- Holds the free end of a ball screw; the same piece serves three axes of a tester. 120 a year.
- Datum: the face toward the nut, on the mounting floor, at mid-width.
- Screw: 12 mm, axis 21 mm above the floor. It ends in a 626 bearing (6 × 19 × 6), which must float 0.3 mm each way as the screw warms, yet not come out.
- Floor: M4 threads at ±17.2 mm and 4 mm dowels at ±8 mm, all 6 mm behind the datum face.
- A rubber bumper, 21 mm across, is bonded to the datum face round the screw.
- In an overrun the nut pushes on that bumper with up to 1,800 N.
- Clean and dry; one axis stands upright.

This is a small block with one accurate bore, milled from 6061-T6. Three axes share it, so one fixture serves 120 a year.

The bearing seat is 19.02 mm across and 6.6 mm deep, opened from the outer face. That leaves the 6 mm bearing its 0.3 mm each way. Behind it a 13.5 mm hole passes the screw. The head of an M4 button screw, 12.8 mm below the axis, overlaps the outer ring by 0.5 mm and keeps it in.

The neck is 26 mm wide, so the bumper lies fully on it and 3.5 mm of wall remains beside the seat. The foot is 44 mm wide and 10 mm high, with the screw heads just clear of the neck.

An overrun tips the 12 mm long block about its outer edge: 1,800 × 21 / 6 / 2 = 3.2 kN on each M4 screw. That is the limit of this short foot, so the screws need full preload.

The model, in FreeCAD:

```python
"""End support."""

import FreeCAD as App
import Part
from FreeCAD import Vector

UP = Vector(0, 0, 1)
RIGHT = Vector(1, 0, 0)
SIDES = (-1, 1)
SCREW_W = 21
SCREW_D = 12
TAIL_BEARING, FLOAT = (6, 19, 6), 0.3  # 626
SUPPORT_L, SUPPORT_W, SUPPORT_TOP, SUPPORT_FOOT, SUPPORT_HOLES, SUPPORT_DOWELS = 12, 44, (26, 35), 10, 17.2, 8
KEEPER = 12.8
CLEAR = {2: 2.4, 2.5: 2.9, 3: 3.4, 4: 4.5, 5: 5.5, 6: 6.6, 8: 9}
DOWEL, DOWEL_SLIP = (4, 10), 4.03
LEAD_IN = 0.5

seat = Vector(-SUPPORT_L, 0, SCREW_W)
foot, neck, top = SUPPORT_W / 2, SUPPORT_TOP[0] / 2, SUPPORT_TOP[1]
support = Part.makeBox(SUPPORT_L, 2 * foot, SUPPORT_FOOT, Vector(-SUPPORT_L, -foot, 0))
support = support.fuse(Part.makeBox(SUPPORT_L, 2 * neck, top, Vector(-SUPPORT_L, -neck, 0))).removeSplitter()

bearing_r = (TAIL_BEARING[1] + 0.02) / 2
cuts = [
    Part.makeCylinder(bearing_r, TAIL_BEARING[2] + 2 * FLOAT, seat, RIGHT),
    Part.makeCylinder((SCREW_D + 1.5) / 2, SUPPORT_L, seat, RIGHT),
    # A lead-in at the mouth of the hole, of 90 degrees
    Part.makeCone(bearing_r + LEAD_IN, bearing_r, LEAD_IN, seat, RIGHT),
]
for s in SIDES:
    cuts.append(Part.makeCylinder(CLEAR[4] / 2, SUPPORT_FOOT, Vector(-SUPPORT_L / 2, s * SUPPORT_HOLES, 0), UP))

# keeper screw: its head keeps the floating bearing in
cuts.append(Part.makeCylinder(4 / 2, SUPPORT_L, Vector(-SUPPORT_L, 0, SCREW_W - KEEPER), RIGHT))

# Dowel holes: the slip fit above the joint, reamed all the way
for s in SIDES:
    cuts.append(Part.makeCylinder(DOWEL_SLIP / 2, DOWEL[1] / 2 + 1, Vector(-SUPPORT_L / 2, s * SUPPORT_DOWELS, 0), UP))

for tool in cuts:
    support = support.cut(tool)

result = support.removeSplitter()
Part.show(result)
```
